- Removable guard over the service hatch of a 25 kV switch, inside a locked cable bay. It keeps hands off live metal and lets the crew see all three open gaps. Two bays, mirror images; 3,000 a year in all.
- Datum: cabinet centre line (x), top of pad.
- Hatch in a flat steel wall, part of a welded shell: x = 60 to 1,015, height 75 to 775.
- Room on the wall: x = 2 to 1,063, height up to 860.
- M8 studs on the wall: x = 42 and 1,033 at heights 57, 350 and 710; x = 595 at 57 and 793.
- Blades at x = 235, 475 and 715. Their tips move from height 695 (shut) to about 550 (open); the fixed contacts reach up to 745. A cable hangs in front of each.
- Opaque upright barriers between the phases: x = 115, 355, 595 and 835, their front edges 37 mm behind the wall's face.
- Clear pane behind the cover: 739 × 359 × 6 mm, middle at x = 547.5, height 592.5. M6 fixings at x = 355, 595 and 835, heights 424 and 761.
- Taken off by hand for service. −40 to +40 °C, condensation.

Left and right bays are mirror images, so I keep the cover completely flat: turned over, the same sheet fits the other side. Folded edges would stiffen it but need two versions. Instead it is 3.04 mm mild steel, laser cut, with no bends.

It measures 1,025 × 770 mm and laps the hatch by 35 mm all round, which leaves room for the studs outside the hatch's edge. Its eight holes are 10 mm for M8, because the studs stand on a welded wall and may stray by up to 1 mm.

The window is 695 × 315 mm, from height 435 to 750, so it shows the blade tips in both positions and the fixed contacts above them. It runs 180 mm past the outermost blade. About 130 mm of that gives a slanting view round the cables; the barrier at x = 835 hides the blade from the rest. The pane laps it by 22 mm. Six 6 mm holes for pressed-in studs lie in the middle of that lap.

The model, in FreeCAD:

```python
"""Switch cover. x and y are the cabinet's x and height; turned over, it serves the other bay."""

import FreeCAD as App
import Part
from FreeCAD import Vector

T = 3.04
COARSE = {6: 8, 8: 10}  # clearance holes by thread size, wide enough to meet a welded pattern
PITCH = 240
PHASES = tuple(235 + k * PITCH for k in range(3))
BETWEEN = tuple(PHASES[0] + (k - 0.5) * PITCH for k in range(4))
PANEL_X, PANEL_H, PANEL_EDGE, PANEL_STUD_H = (25, 1050), (40, 810), 17, (350, 710)
WINDOW_X = (200, 895)
WINDOW_H = (435, 750)
PANE_LAP = 22


def rect(u0, v0, u1, v1, radius, start, end):
    """A plate from z = start to end, its upright edges rounded."""
    box = Part.makeBox(u1 - u0, v1 - v0, end - start, Vector(u0, v0, start))
    upright = [e for e in box.Edges if abs(e.tangentAt(e.FirstParameter).z) > 0.99]
    return box.makeFillet(radius, upright)


def discs(d, centres, start, end):
    return [Part.makeCylinder(d / 2, end - start, Vector(x, y, start)) for x, y in centres]


PANEL_STUDS = [*[(x, h) for x in (PANEL_X[0] + PANEL_EDGE, PANEL_X[1] - PANEL_EDGE) for h in (PANEL_H[0] + PANEL_EDGE, *PANEL_STUD_H)],
               *[(BETWEEN[2], h) for h in (PANEL_H[0] + PANEL_EDGE, PANEL_H[1] - PANEL_EDGE)]]
PANE_STUDS = [(x, h) for x in BETWEEN[1:] for h in (WINDOW_H[0] - PANE_LAP / 2, WINDOW_H[1] + PANE_LAP / 2)]

cover = rect(PANEL_X[0], PANEL_H[0], PANEL_X[1], PANEL_H[1], 6, -T / 2, T / 2)
window = rect(WINDOW_X[0], WINDOW_H[0], WINDOW_X[1], WINDOW_H[1], 6, -T, T)
cover = cover.cut([window] + discs(COARSE[8], PANEL_STUDS, -T, T) + discs(6, PANE_STUDS, -T, T))

result = cover
Part.show(result)
```
